We need a spacer that puts a torch's collision sensor 86 mm ahead of a welding robot's tool flange.

The tool flange is 63 mm across, with a 31.5 mm centring recess, four M6 threads on a 50 mm circle and a 6 mm pin on that circle, midway between two threads. The recess is 10 mm deep, but four screw heads stand 4 mm high on its floor, which leaves 6 mm free. The sensor's base is also 63 mm across. It has a 31.5 mm spigot 4 mm long, four holes for M6 on a 50 mm circle and a 4 mm pin hole on that circle, 22.5° from one of them.

A changed torch must come back to the same place and angle. The wrist can bend the spacer with up to 69 N·m, and every gram counts at this end of the arm. Fitters use ordinary hexagon keys. Spatter all round. 100 a year.

Two flanges on a slim neck save weight and leave room for the screws. The part is turned from 6061-T6 and left bare.

The neck is 30 mm outside with an 18 mm bore. At 69 N·m it sees 69,000 x 15 / 34,600 = 30 MPa, a small part of the alloy's yield. It also clears the M6 heads by 5 mm.

The rear flange is 8 mm thick. The front one is 12 mm, so that the sensor's screws get a full thread. The sensor's threads are turned 45° from the rear screws, and 7 mm holes through the front flange line up with those screws, so a straight key reaches them.

A 5 mm spigot and a 5 mm recess centre the two ends. Reamed holes of 6 and 4 mm take the pins that fix the angle.

CAD program (build123d, mm):

```python
"""Torch extension."""

import math
from collections import namedtuple
from build123d import *

def polar(radius, degrees, about=(0, 0)):
    return (about[0] + radius * math.cos(math.radians(degrees)), about[1] + radius * math.sin(math.radians(degrees)))


def circle_of(count, pcd, start=0, about=(0, 0)):
    return [polar(pcd / 2, start + 360 * k / count, about) for k in range(count)]


def corners(*points):
    """The circles (u, v, r) that round the corners (u, v, r) of a counter-clockwise polygon; r is negative in a hollow corner."""
    circles = []
    for before, here, after in zip(points[-1:] + points[:-1], points, points[1:] + points[:1]):
        a, b = (Vector(before[:2]) - Vector(here[:2])).normalized(), (Vector(after[:2]) - Vector(here[:2])).normalized()
        radius = here[2] if len(here) > 2 else 0
        centre = Vector(here[:2]) + (a + b).normalized() * radius / math.sin(math.radians(a.get_angle(b)) / 2)
        circles.append((centre.X, centre.Y, math.copysign(radius, b.cross(a).Z)))
    return circles


def belt(circles, inset=0):
    """The face inside a belt that is laid counter-clockwise round circles (u, v, r), and hollow round those with a negative r."""
    circles = [(Vector(u, v), r - inset) for u, v, r in circles]
    spans = []
    for (a, ra), (b, rb) in zip(circles, circles[1:] + circles[:1]):
        out = (b - a).normalized().rotate(Axis.Z, -math.degrees(math.acos((ra - rb) / (b - a).length)))
        spans.append((a + out * ra, b + out * rb, out.rotate(Axis.Z, 90)))
    edges = []
    for (start, end, way), (following, _, _) in zip(spans, spans[1:] + spans[:1]):
        if (end - start).length > 1e-6:
            edges.append(Edge.make_line(start, end))
        if (following - end).length > 1e-6:
            edges.append(Edge.make_tangent_arc(end, way, following))
    return Face(Wire(edges))


def outline(*points):
    return belt(corners(*points))


def facing(axis, at, centre=(0, 0)):
    """A plane at that coordinate which looks along "+X", "-Y" and so on. Its u is X, or Y on a plane across X."""
    way, k = (1 if axis[0] == "+" else -1), "XYZ".index(axis[1])
    origin = list(centre)
    origin.insert(k, at)
    return Plane(origin, x_dir=(0, 1, 0) if k == 0 else (1, 0, 0), z_dir=[way * (i == k) for i in range(3)])


def prism(face, plane, low, high):
    return Solid.extrude(plane.offset(low) * face, plane.z_dir * (high - low))


def rod(d, low, high, plane=Plane.XY, at=(0, 0)):
    return Solid.make_cylinder(d / 2, high - low, Plane(plane.from_local_coords((*at, low)), plane.x_dir, plane.z_dir))


def turned(profile, plane=Plane.XY):
    """The solid of revolution of a counter-clockwise profile of (radius, height) or (radius, height, corner radius)."""
    return plane.location * Solid.revolve(Plane.XZ * outline(*profile), 360, Axis.Z)


def pad(circles, plane, low, high):
    return prism(belt(circles), plane, low, high)


def mirrored(spots):
    return [(u, -v) for u, v in spots]


Seat = namedtuple("Seat", "name plane d top floor cored fit spots", defaults=(0, False, ((0, 0),)))  # a round recess or facing; a fit has a lead-in
Flat = namedtuple("Flat", "name plane circles top floor")  # a recess or facing inside a belt
Holes = namedtuple("Holes", "name plane spots d top floor kind fine", defaults=("drill", 0))  # drill, ream, tap or tap through; fine: a pitch that isn't the coarse one
PITCH = {3: 0.5, 4: 0.7, 5: 0.8, 6: 1, 8: 1.25, 10: 1.5, 12: 1.75, 16: 2, 20: 2.5}
CLEAR = {3: 3.4, 4: 4.5, 5: 5.5, 6: 6.6, 8: 9, 10: 11, 12: 13.5, 16: 17.5, 20: 22}
TAP_DRILL = {3: 2.5, 4: 3.3, 5: 4.2, 6: 5, 8: 6.8, 10: 8.5, 12: 10.2, 16: 14, 20: 17.5}
LEAD_IN = 0.8
PLAY = 0.04  # off a pilot's diameter
RUN_OUT = 3  # pitches drilled past a blind thread
PIN_D, PIN_DEPTH = 4, 6  # a locating pin, and how far it enters each piece


def pitch_of(holes):
    return holes.fine or PITCH[holes.d]


def tap_drill(holes):
    return holes.d - holes.fine if holes.fine else TAP_DRILL[holes.d]


def removed(features):
    """The solids that these features take away."""
    solids = []
    for f in features:
        if isinstance(f, Flat):
            solids.append(pad(f.circles, f.plane, f.floor, f.top))
            continue
        for spot in f.spots:
            r, at = f.d / 2, Plane(f.plane.from_local_coords((*spot, 0)), f.plane.x_dir, f.plane.z_dir)
            if isinstance(f, Seat) and f.fit:
                solids.append(turned([(0, f.floor), (r, f.floor), (r, f.top - LEAD_IN), (r + LEAD_IN, f.top), (0, f.top)], at))
            elif isinstance(f, Holes) and f.kind == "tap":
                core, end = tap_drill(f) / 2, f.floor - RUN_OUT * pitch_of(f)
                solids.append(turned([(0, end), (core, end), (core, f.floor), (r, f.floor), (r, f.top), (0, f.top)], at))
            else:
                solids.append(rod(f.d, f.floor, f.top, at))
    return solids


def machine(features):
    """Cuts the features from the part that is being built."""
    for group in ([f for f in features if not isinstance(f, Holes)], [f for f in features if isinstance(f, Holes)]):
        if group:
            add(removed(group), mode=Mode.SUBTRACT)


TOOL_D = 63
TOOL_PILOT = 31.5
TOOL_SPOTS = circle_of(4, 50, 45)
TOOL_PIN = [(0, 25)]
EXTENSION, EXTENSION_NECK, EXTENSION_FLANGES = 86, 30, (8, 12)
SENSOR_PIN = polar(25, 22.5)
TORCH_EXTENSION = [(9, -5), ((TOOL_PILOT - PLAY) / 2 - 0.5, -5), ((TOOL_PILOT - PLAY) / 2, -4.5), ((TOOL_PILOT - PLAY) / 2, 0), (TOOL_D / 2, 0), (TOOL_D / 2, EXTENSION_FLANGES[0]),
                   (EXTENSION_NECK / 2, EXTENSION_FLANGES[0]), (EXTENSION_NECK / 2, EXTENSION - EXTENSION_FLANGES[1]), (TOOL_D / 2, EXTENSION - EXTENSION_FLANGES[1]), (TOOL_D / 2, EXTENSION),
                   (TOOL_PILOT / 2 + 0.5, EXTENSION), (TOOL_PILOT / 2, EXTENSION - 0.5), (TOOL_PILOT / 2, EXTENSION - 5), (9, EXTENSION - 5)]
SENSOR_SCREWS = Holes("Sensor threads", facing("+Z", EXTENSION), circle_of(4, 50), 6, 0, -12, "tap through")
EXTENSION_FEATURES = [
    SENSOR_SCREWS,
    Holes("Sensor pin hole", facing("+Z", EXTENSION), [SENSOR_PIN], PIN_D, 0, -PIN_DEPTH - 1, "ream"),
    Holes("Driver access", facing("+Z", EXTENSION), TOOL_SPOTS, 7, 0, -12),
    Holes("Screw holes", facing("-Z", 0), TOOL_SPOTS, CLEAR[6], 0, -8),
    Holes("Pin hole", facing("-Z", 0), mirrored(TOOL_PIN), 6, 0, -8, "ream"),
]
profile = TORCH_EXTENSION
features = EXTENSION_FEATURES

with BuildPart() as part:
    with BuildSketch(Plane.XZ):
        add(outline(*profile))
    revolve(axis=Axis.Z)
    machine(features)

result = part.part
```
